At each corner of the robot's base, a short arm reaches out from a cross tube to hold a leg and the end of a deck. Please design that arm; one design serves all four corners, 600 a year.

Measure from the cross tube's outer face, which is 25 mm high with its top level with the deck's underside. The deck takes M5 screws from above at 22.5 and 72.5 mm out, on the arm's centreline. A 25 mm square leg stands under the arm with its axis 55.5 mm out; its top is 25 mm below the deck. At the rear the leg ends in a swivel caster whose wheel can trail 30 mm further out.

Worst case is one caster taking the load of both over a lift sill: 1,150 N upward. The arm may reach 105 mm: from 106.5 mm out, a corner light hangs under the deck in line with it.

With the wheel trailing outward, the load acts 55.5 + 30 = 85.5 mm from the cross tube: 1,150 N x 85.5 mm = 98 N m at the root.

A 25 mm square tube with 2 mm wall fills the height between deck and leg, and matches the leg's width for the weld. Its section modulus is about 1,230 mm³, so the root sees 80 N/mm², well inside what S355 allows.

The piece is sawn square at 100 mm. That carries it past the outer deck screw with 27.5 mm to spare, and one end butts flat on the cross tube for welding.

The 2 mm wall is too thin for a useful M5 thread. Two countersunk holes in the top take rivet nuts instead, flush so that the deck lies flat. They are drilled after welding, so the deck's hole pattern does not depend on how the frame pulls.

CAD program (CadQuery, mm):

```python
"""Outrigger. Origin in the tube's middle, x outward and z up; the cross tube's outer face is at x = -50.
POST_X (the cross tube's axis) and END_DECK_SCREWS are measured from the robot's middle."""

import cadquery as cq

POST_X = 280
TUBE = 25
TUBE_WALL = 2
TUBE_R = 3
OUTRIGGER_L = 100
END_DECK_SCREWS = (315, 365)
RIVET_NUT = (7, 9.5, 11)


def nut_seat(wall, places):
    """Countersunk holes for rivet nuts in a wall of the open tube."""
    body, head, _ = RIVET_NUT
    return wall.pushPoints(places).cskHole(body, head, 90, depth=2 * TUBE_WALL)


def tube(length, side=TUBE):
    """Square tube along x, about its middle."""
    bore = side - 2 * TUBE_WALL
    inside = cq.Workplane("XY").box(length, bore, bore).edges("|X").fillet(TUBE_R - TUBE_WALL)
    return cq.Workplane("XY").box(length, side, side).edges("|X").fillet(TUBE_R).cut(inside)


OUTRIGGER_X = POST_X + (TUBE + OUTRIGGER_L) / 2

outrigger = nut_seat(
    tube(OUTRIGGER_L).faces(">Z").workplane(origin=(0, 0, 0)),
    [(x - OUTRIGGER_X, 0) for x in END_DECK_SCREWS],
)

result = outrigger
```
